A treadmill's base has two long channel tracks on which the wheels of its tilting deck run. The tracks are joined at both ends. This part ties them together in between.

- The tracks are channels 50 mm high. Their webs stand 286 mm either side of the centre line and their flanges point outward, to 324 mm.
- The tracks' undersides lie 8 mm above the floor, and the part must support them there.
- The neighbouring cross members end 1,055 mm behind this part's middle and begin 890 mm ahead of it.
- The wheels stay more than 900 mm ahead of it, so it bears only the tracks' own weight and handling when the base is lifted.
- The tracks must stay parallel.
- Dry clinic floor, indoors.
- 60 a year.

The gap under the tracks settles the thickness: a flat bar of 8 mm plate fills it, rests on the floor and needs no feet or packing. Weldable S235 is enough, as no wheel ever runs over it.

It is 660 mm long. Its ends stand 6 mm outside the tracks' flanges, which leaves a ledge for a weld along each flange edge. The bar is 80 mm wide and leaves the tracks unsupported for 1,015 mm behind it and 850 mm ahead.

It is cut by laser in one outline, with corners rounded to 3 mm. It has no holes, since welding holds it and nothing else is fixed to it.

The model, in build123d:

```python
"""Middle bar."""

from math import acos, sin, tan
from build123d import *

BASE_T = 8


def legs(corners, closed=False):
    """The straights (a, b) and arcs (a, middle, b) of a line through corners (x, y) or (x, y, radius)."""
    spots, marks = [Vector(c[0], c[1]) for c in corners], []
    for k, (here, corner) in enumerate(zip(spots, corners)):
        if len(corner) > 2 and corner[2] and (closed or 0 < k < len(spots) - 1):
            a, b = (spots[k - 1] - here).normalized(), (spots[(k + 1) % len(spots)] - here).normalized()
            half, r = acos(a.dot(b)) / 2, corner[2]
            marks.append((here + a * (r / tan(half)), here + (a + b).normalized() * (r / sin(half) - r), here + b * (r / tan(half))))
        else:
            marks.append((here,))
    out = []
    for mark, after in zip(marks, marks[1:] + marks[:closed]):
        out += [(mark[-1], after[0])] * ((mark[-1] - after[0]).length > 1e-6) + [after] * (len(after) == 3)
    return out


def wire(corners, closed=False):
    return Wire([Edge.make_line(*leg) if len(leg) == 2 else Edge.make_three_point_arc(*leg) for leg in legs(corners, closed)])


def outline(corners, mode=Mode.ADD):
    face = Face(wire(corners, True))
    add(face if face.normal_at().Z > 0 else -face, mode=mode)


def rect(x0, x1, y0, y1, r=0):
    return [(x0, y0, r), (x1, y0, r), (x1, y1, r), (x0, y1, r)]


def holes(d, spots):
    with Locations(*spots):
        Circle(d / 2, mode=Mode.SUBTRACT)


def plate(t, corners, *drilled, windows=()):
    """A flat piece: its outline (or a disc's diameter), holes as (d, spots), and windows."""
    with BuildPart() as part:
        with BuildSketch():
            outline(corners) if isinstance(corners, list) else Circle(corners / 2)
            for d, spots in drilled:
                holes(d, spots)
            for window in windows:
                outline(window, Mode.SUBTRACT)
        extrude(amount=t)
    return part.part


result = plate(BASE_T, rect(-330, 330, -40, 40, 3))
```
